We need 4,000 covers a year for the sensor on the back of a small gear motor. The cover keeps dust and fingers off a spinning magnet and steadies the circuit board while a plug is pushed in or pulled out. Heights are from the motor's flat back, radii from its axis.

- Motor can: 24.4 mm across.
- Board: 23.6 mm round, 1.6 thick, underside at 1.7. A tongue 17.2 wide runs out to 14.8 on one side.
- Socket on the tongue: 15.94 wide, from the board's top up to 8.1, its mouth facing outward at 15.9. The plug has a latch that fingers must reach.
- Magnet 14 mm across, up to 9; switches beside it up to 9.5.
- The board is already soldered on, so the cover must go on from behind, and come off again without damage.
- A deck lies 24.5 mm from the axis.

The cover must slide past a socket that sticks out sideways, then hold on to the board. Polypropylene suits this because it flexes at a snap without cracking, and 4,000 a year justify a mould.

The cap is 27 mm across and 15.5 long. Its skirt, bored 24.55, reaches 3.3 mm over the can and centres on it. A shoulder stops on the motor's back. The roof's inside is at 10.7, which is 1.2 clear of the switches.

A slot, 16.24 wide at its narrowest, runs from rim to roof, so the cap passes the socket and leaves the latch free. Grooves in the slot's sides take the tongue, with a ledge 0.1 above the board to resist the plug's force.

The slot alone doesn't keep the magnet covered. Over the socket it leaves an opening 16.24 wide and 2.6 high, and the magnet's rim is only 0.5 inside it, so dust or a fingernail can reach it. The roof's edge there therefore has a lip 15 wide, from 7.5 to 8.5 off the axis, that hangs down to 8.4, which is 0.3 above the socket. It ends 0.6 short of the slot's sides, which stay free to spread.

Three barbs catch 0.4 under the board: one at the back and one on each side of the slot. Spreading the slot releases it. The walls have 0.75 degrees of draft, and a side core forms the slot. The back barb's square ledge stands 0.55 in from the wall and would lock on a plain core, so a lifter in the core must form it.

CAD program (FreeCAD, mm):

```python
"""Encoder cap. Its skirt centres on the can, and its shoulder, at z = 0, stops on the motor's back."""

import math
import FreeCAD as App
import Part
from FreeCAD import Vector

LEAD_IN = 0.3
CAN_D = 24.4
REAR_BOSS_H = 1.7
BOARD_D = 23.6
BOARD_T = 1.6
BOARD_GAP = REAR_BOSS_H  # the board is soldered lying on the motor's rear boss
BOARD_TOP = BOARD_GAP + BOARD_T
TONGUE_W = 17.2
SOCKET_SIZE = (8.46, 15.94, 4.8)
CAP_D, CAP_L, CAP_WALL, CAP_GRIP, CAP_EDGE_R = 27, 15.5, 1.5, 3.3, 0.8
CAP_BAND_D, CAP_BAND_L = 26.2, 2.6  # the step at its rim
BARB_GAP, CAP_SLOT_X = 0.3, 7.5
CAP_SLOT_W, LEDGE_Z = SOCKET_SIZE[1] + BARB_GAP, BOARD_TOP + 0.1  # the slot's sides hold the board's tongue down, and take the plug's force
CAP_LIP_W, CAP_LIP_T, CAP_LIP_Z = 15, 1, BOARD_TOP + SOCKET_SIZE[2] + 0.3  # covers the magnet's rim over the socket, and leaves the slot's sides free
CAP_BORE, CAP_ROOM_D, CAP_DRAFT = CAN_D + 0.15, BOARD_D + 0.3, 0.75
BARB_CATCH, BARB_W, BARB_LAND = 0.4, 4, (1.2, BOARD_GAP - 0.15)  # three barbs snap under the board; spreading the slot frees them


def prism(points, direction):
    return Part.Face(Part.makePolygon(points + points[:1])).extrude(direction)


def cap_outside():
    slope, body_l = math.tan(math.radians(CAP_DRAFT)), CAP_L - CAP_BAND_L
    body = Part.makeCone(CAP_D / 2, CAP_D / 2 - body_l * slope, body_l, Vector(0, 0, CAP_BAND_L - CAP_GRIP))
    top_edge = max(body.Edges, key=lambda e: e.CenterOfMass.z)
    body = body.makeFillet(CAP_EDGE_R, [top_edge])
    band = Part.makeCylinder(CAP_BAND_D / 2, CAP_BAND_L, Vector(0, 0, -CAP_GRIP))
    return body.fuse(band).removeSplitter()


def barb(edge):
    """In (outward, z), under a board whose edge lies so far out: a lead-in, a land and a square ledge."""
    tip = edge - BARB_CATCH
    return [(edge + BARB_GAP, 0), *[(tip, z) for z in BARB_LAND], (edge + BARB_GAP, BARB_LAND[1])]


def cap_room():
    bore, room, roof = CAP_BORE / 2, CAP_ROOM_D / 2, CAP_L - CAP_GRIP - CAP_WALL
    slope = math.tan(math.radians(CAP_DRAFT))
    mouth_r = bore + CAP_GRIP * slope
    mouth = Part.makeCone(bore + LEAD_IN, mouth_r, 2 * LEAD_IN, Vector(0, 0, -CAP_GRIP))
    skirt = Part.makeCone(mouth_r, bore, CAP_GRIP - 2 * LEAD_IN, Vector(0, 0, 2 * LEAD_IN - CAP_GRIP))
    chamber = Part.makeCone(room + BOARD_GAP * slope, room - (roof - BOARD_GAP) * slope, roof)
    body = mouth.multiFuse([skirt, chamber]).removeSplitter()
    points = [Vector(-r, -BARB_W / 2, z) for r, z in barb(BOARD_D / 2)]
    return body.cut(prism(points, Vector(0, BARB_W, 0)))


def cap_slot(reach=CAP_D):
    """Open from rim to roof, so that the cap slides on past the socket and the plug's latch stays free."""
    groove = TONGUE_W / 2 + BARB_GAP
    half = [(groove + LEAD_IN, -CAP_GRIP), *barb(TONGUE_W / 2), (groove, LEDGE_Z), (CAP_SLOT_W / 2, LEDGE_Z), (CAP_SLOT_W / 2, CAP_L - CAP_GRIP)]
    outline = half + [(-y, z) for y, z in reversed(half)]
    points = [Vector(CAP_SLOT_X, y, z) for y, z in outline]
    return prism(points, Vector(reach - CAP_SLOT_X, 0, 0))


outside, room, slot = cap_outside(), cap_room(), cap_slot()
cap = outside.cut(room).cut(slot)
# the lip hangs from the roof's edge
lip = Part.makeBox(CAP_LIP_T, CAP_LIP_W, CAP_L - CAP_GRIP - CAP_LIP_Z, Vector(CAP_SLOT_X, -CAP_LIP_W / 2, CAP_LIP_Z))

result = cap.fuse(lip).removeSplitter()
Part.show(result)
```
